- One of two upright side plates that carry the arm of a robotic lamp on its turntable. This one also holds the shoulder servo.
- Datum: slew axis, turntable top at z = 0; x points forward.
- The turntable is 111 mm across; the plate's inner face stands 14.5 mm from its centre. Two M3 screws rise 9.6 mm out of it at x ±17.
- Arm pivots: 4 mm sleeves at (10, 44) and (45, 29). The plate must slide off them while the arm stands.
- Servo: case 40.4 × 20, flange holes 49.5 × 10, output 10.1 from one end. The case is longer than the 29 mm between the plates. Its output lies 45 mm from the first pivot.
- A bundle of leads is tied to the outer face, below the first pivot.
- Loads: servo stall 1.75 N·m; about 64 N along the link at the second pivot, shared with the plate opposite.
- Dry room; ten a year.

This is a flat plate with accurate holes, so it is laser cut from 5 mm plywood; bolt holes are drilled and the two pivots reamed to 4.05 mm.

The servo goes behind and below the shoulder, with its output at (−29.7, 22.9). Its case passes through a 40.9 × 20.5 mm window, with a notch for the lead. The plate is 101 mm long and 50 high, with a 27 mm radius behind the servo.

The foot is straight, without tabs, so the plate can be drawn off sideways. Each foot screw runs up a 3.4 mm channel into a nut held in a cross slot. The screws end at 9.6 mm, so the channels stop at 10.5 mm, which leaves a web of 5.15 mm between the rear channel and the servo window. Channels 13.5 mm high would leave only 2.3 mm there, a weak spot.

Two 3.2 mm holes, 10 mm apart under the shoulder pivot, take the cable tie.

CAD program (FreeCAD, mm):

```python
"""Servo cheek. x points forward and y up, with the turntable's top at y = 53; z = 0 is the outer face."""

import math

import FreeCAD as App
import Part
from FreeCAD import Vector


def polar(radius, angle, centre=Vector()):
    a = math.radians(angle)
    return centre + Vector(radius * math.cos(a), radius * math.sin(a))


M3_CLEAR = 3.4
M3_FIT = 3.2  # here for the cable tie
LEAD_IN = 0.4
BASE_TOP = 53
PLY = 5  # birch
BAR_W = 9
PIVOT_HOLE = 4.05
LOWER_SPREAD = Vector(35, -15)  # from a driven bar's pivot to the link bar's
PLATE_RIM = 5.5
SHOULDER = Vector(10, 97)
CHEEK_BACK, CHEEK_FRONT, CHEEK_TOP, CHEEK_NOSE = -50, 51, 103, 87
CHEEK_BACK_R, CHEEK_BROW_R = 27, 15
CHEEK_SCREWS, CHEEK_SLOT = (-17, 17), 10.5  # the slots end 0.9 past the screws, to keep a web under the servo's window
NUT_SLOT, NUT_SLOT_Z = (5.8, 2.7), 6.4  # M3 nut, ISO 4032
CHEEK_TIE = Vector(10, 71.5)  # a cable tie holds the leads to this plate
MODULE = 2.5
GEAR, PINION = 24, 12  # teeth
ARM_CENTRES = MODULE * (GEAR + PINION) / 2
SHOULDER_MESH = 208
SHOULDER_SERVO_ANGLE = 200
SHOULDER_PINION = polar(ARM_CENTRES, SHOULDER_MESH, SHOULDER)
STANDARD = dict(length=40.4, width=20, pitch=49.5, across=10, nose=10.1)
WINDOW_PLAY, LEAD_NOTCH = 0.5, (1.5, 5)
STRAP = (2.5, 1)


def case_middle(servo):
    return servo["nose"] - servo["length"] / 2


def ear_holes(servo):
    return [Vector(case_middle(servo) + x * servo["pitch"] / 2, y) for x in (-1, 1) for y in (-servo["across"] / 2, servo["across"] / 2)]


def window(servo):
    """The cut-out for a servo's case; the standard size goes in foot first, and has a notch for its lead."""
    length, width = servo["length"] + WINDOW_PLAY, servo["width"] + WINDOW_PLAY
    case = Part.makeBox(length, width, PLY, Vector(case_middle(servo) - length / 2, -width / 2, 0))
    notch = Part.makeBox(2 * LEAD_NOTCH[0], LEAD_NOTCH[1], PLY,
                         Vector(servo["nose"] + WINDOW_PLAY / 2 - LEAD_NOTCH[0], -LEAD_NOTCH[1] / 2, 0))
    return case.fuse(notch).removeSplitter()


def pivot_holes(points):
    """Reamed for the sleeves, with a lead-in on the face that they enter."""
    holes = []
    for p in points:
        holes.append(Part.makeCylinder(PIVOT_HOLE / 2, PLY - LEAD_IN, p))
        holes.append(Part.makeCone(PIVOT_HOLE / 2, PIVOT_HOLE / 2 + LEAD_IN, LEAD_IN, p + Vector(0, 0, PLY - LEAD_IN)))
    return holes


# the servo's cheek has no tabs, so that it slides off its bolts while the arm stands
outline = Part.makePolygon([
    Vector(CHEEK_BACK, BASE_TOP),
    Vector(CHEEK_FRONT, BASE_TOP),
    Vector(CHEEK_FRONT, CHEEK_NOSE),
    Vector(SHOULDER.x, CHEEK_TOP),
    Vector(CHEEK_BACK, CHEEK_TOP),
    Vector(CHEEK_BACK, BASE_TOP),
])
plate = Part.Face(outline).extrude(Vector(0, 0, PLY))
for corner, radius in (((CHEEK_BACK, CHEEK_TOP), CHEEK_BACK_R), ((SHOULDER.x, CHEEK_TOP), CHEEK_BROW_R), ((CHEEK_FRONT, CHEEK_NOSE), PLATE_RIM)):
    middle = Vector(corner[0], corner[1], PLY / 2)
    plate = plate.makeFillet(radius, [e for e in plate.Edges if e.CenterOfMass.distanceToPoint(middle) < 0.01])

cuts = []
for x in CHEEK_SCREWS:  # cross slots for captive nuts
    slot = Part.makeBox(M3_CLEAR, CHEEK_SLOT, PLY, Vector(x - M3_CLEAR / 2, BASE_TOP, 0))
    nut = Part.makeBox(NUT_SLOT[0], NUT_SLOT[1], PLY, Vector(x - NUT_SLOT[0] / 2, BASE_TOP + NUT_SLOT_Z, 0))
    cuts.append(slot.fuse(nut).removeSplitter())

servo_place = App.Placement(SHOULDER_PINION, App.Rotation(Vector(0, 0, 1), SHOULDER_SERVO_ANGLE))
cuts.append(window(STANDARD).transformed(servo_place.toMatrix()))
for p in ear_holes(STANDARD):
    cuts.append(Part.makeCylinder(M3_CLEAR / 2, PLY, servo_place.multVec(p)))

for side in (-1, 1):
    cuts.append(Part.makeCylinder(M3_FIT / 2, PLY, CHEEK_TIE + Vector(side * (BAR_W + STRAP[1]) / 2, 0)))

cuts += pivot_holes([SHOULDER, SHOULDER + LOWER_SPREAD])

result = plate.cut(cuts).removeSplitter()
Part.show(result)
```
